A soldering iron with a 17 mm round handle must ride up and down on a small guide. Design the rear half of its clamp; a front cap, 32 mm wide and 26 mm high, forms the other half. Origin is the iron's axis at the clamp's top, with y to the rear. The cap's two M3 screws enter from the front at x ±11.5, 13 mm down. The guide's plate lies against the face x = −16, with M3 screws at y 14.5, 6 and 20 mm down. A shoulder screw with M3 thread stands on the top at (12, 15), and a spring round it pushes down with 0.7 to 2 N. The tip, 125 mm below, meets the work with about 5 N. After 4 mm of rise the top face meets a stop. Keep within 25 mm to the rear. 600 a year.

The holder has to grip a round handle and join it squarely to the guide. Loads are only a few newtons, so low moving mass counts. I mill it from 6061-T6 plate and anodise it.

The block is 32 mm wide and 26 mm high, to match the cap. Half of a 17 mm bore runs down its front. The front face stands 0.5 mm behind the iron's axis; with the same on the cap, a 1 mm slit remains, so the screws squeeze the handle before the halves can meet.

The block reaches 20 mm to the rear. That leaves 11.5 mm behind the bore, enough for the side threads and for the shoulder screw's thread in the top. The two side threads are 14 mm apart in height, which resists the tilt from a push at the tip.

The top stays flat, as it is both the spring's seat and the stop.

The model, in CadQuery:

```python
"""Iron holder."""

import math
import cadquery as cq

X, Y, Z = cq.Vector(1, 0, 0), cq.Vector(0, 1, 0), cq.Vector(0, 0, 1)

PITCH = {3: 0.5, 4: 0.7, 5: 0.8, 6: 1.0, 8: 1.25}
TAP_DRILL = {3: 2.5, 4: 3.3, 5: 4.2, 6: 5.0, 8: 6.8}
FLOAT_PIN = (12, 15, 0)
HOLDER_W, HOLDER_H, HOLDER_D, HOLDER_SLIT = 32, 26, 20, 1
HOLDER_SCREWS = [(x, HOLDER_SLIT / 2, -HOLDER_H / 2) for x in (-11.5, 11.5)]
FLOAT_PLATE_SCREWS = [(-HOLDER_W / 2, 14.5, -HOLDER_H / 2 + z) for z in (-7, 7)]
HANDLE_D = 17


def tap(body, points, way, m, grip):
    """Blind threads for screws that go grip deep, with the tap drill's run-on and point."""
    thread = math.ceil(2 * (grip + 1.5 * PITCH[m])) / 2
    core, pilot = TAP_DRILL[m], thread + 2 * PITCH[m]
    tool = (
        cq.Workplane("XZ")
        .polyline([
            (0, 0),
            (m / 2, 0),
            (m / 2, -thread),
            (core / 2, -thread),
            (core / 2, -pilot),
            (0, -pilot - 0.3 * core),
        ])
        .close()
        .revolve(360, (0, 0, 0), (0, 1, 0))
        .val()
    )
    for p in points:
        body = body.cut(tool.moved(cq.Plane(origin=p, normal=-way).location))
    return body


holder = (
    cq.Workplane("XY", origin=(0, HOLDER_SLIT / 2, -HOLDER_H))
    .box(HOLDER_W, HOLDER_D - HOLDER_SLIT / 2, HOLDER_H, centered=(True, False, False))
    .edges("|Z")
    .fillet(0.5)
    .cut(cq.Workplane("XY").circle(HANDLE_D / 2).extrude(-HOLDER_H))
)
holder = tap(holder, HOLDER_SCREWS, Y, 3, 6.8)
holder = tap(holder, FLOAT_PLATE_SCREWS, X, 3, 5.8)
holder = tap(holder, [FLOAT_PIN], -Z, 3, 6)

result = holder
```
